- Keeps sand and water out of a rover's wheel hub, and gear grease in, where the turning drum meets the fixed axle.
- Axle: 88 mm across, aluminium.
- Datum: a shoulder in the drum's end ring, 0.5 mm clear of the axle all round.
- Seat in that ring: 96 mm bore from the shoulder inward, with a groove 97.1 mm across in its first 1.4 mm. No clip or cover holds the seal afterwards.
- From 5 mm inward of the shoulder the axle has open windows with gears in them. The seal must neither run on their edges nor reach the gears.
- Speed 17 rpm, no pressure, -10 to +35 °C outside and warmer within.
- Friction should be small against 39 N m of drive torque.
- 12 a year.

No stock oil seal fits 4 mm of radial room at this diameter, and a dozen a year don't pay for a rubber mould. So the seal is turned from PTFE tube, which runs on bare aluminium with little friction, even dry. At 17 rpm the surface moves at only 0.08 m/s.

It is a thin cup, 4 mm long, so it ends 1 mm before the axle's windows. The lip is a 0.8 mm disc at the shoulder end, the farthest place from them. Its bore is 87.04 mm, and the axle stretches it by about 1 mm, which keeps it in touch as it wears.

PTFE creeps, so a press fit alone would loosen. The outside is 0.08 mm over the seat, and a barb 0.4 mm high at the leading end snaps into the groove. The wall behind it is 1.5 mm thick, thin enough to give way as the barb goes in.

The whole section is plain turning: bored, parted off and faced.

The model, in build123d:

```python
"""Drum seal. The ring's shoulder lies at z = -127, measured from the wheel's middle; inward is +z."""

from build123d import *

DRUM_END = -127
AXLE_D = 88
SOFT_PRESS = 0.08
BARB, BARB_W = 0.4, 1.2  # of PTFE rings


def outline(points, plane=Plane.XY):
    return plane * Face(Wire.make_polygon(points))


def half_section(steps, lead_in=0.4):
    """The section of a turned piece from its corners (diameter, z); outside corners get a lead-in chamfer."""
    corners = [Vector(d / 2, z) for d, z in steps]
    turn = sum(a.cross(b).Z for a, b in zip(corners, corners[1:] + corners[:1]))
    points = []
    for before, p, after in zip(corners[-1:] + corners, corners, corners[1:] + corners[:1]):
        a, b = p - before, after - p
        if lead_in and p.X > 0 and a.cross(b).Z * turn > 0 and abs(a.dot(b)) < 1e-6 and min(a.length, b.length) > 3 * lead_in:
            points += [p - a.normalized() * lead_in, p + b.normalized() * lead_in]
        else:
            points.append(p)
    return outline(points, Plane.XZ)


SEAL_D, SEAL_LIP, SEAL_STRETCH = 96, 0.8, 0.12


def barb(d, end, way):
    """Corners (diameter, z) of a ring's outside, from behind its barb to the end that goes in first."""
    return [(d, end - way * BARB_W), (d + 2 * BARB, end - way * BARB_W), (d + 2 * BARB, end - way * BARB), (d, end)]


def lip_seal_section(shaft, seat, low, high, way=0):
    """A thin PTFE cup, barbed on its way into the seat; the lip is drawn free, smaller than the shaft that stretches it."""
    lip, d = shaft - SEAL_STRETCH * (seat - shaft), seat + SOFT_PRESS
    outside = (barb(d, low, way)[::-1] if way < 0 else [(d, low)]) + (barb(d, high, way) if way > 0 else [(d, high)])
    return half_section([(lip, low), *outside, (seat - 3, high), (seat - 3, low + SEAL_LIP), (lip, low + SEAL_LIP)], 0)


def drum_seal_section():
    return lip_seal_section(AXLE_D, SEAL_D, DRUM_END, DRUM_END + 4, -1)


section = drum_seal_section()

with BuildPart() as piece:
    revolve(section, Axis.Z)

result = piece.part
```
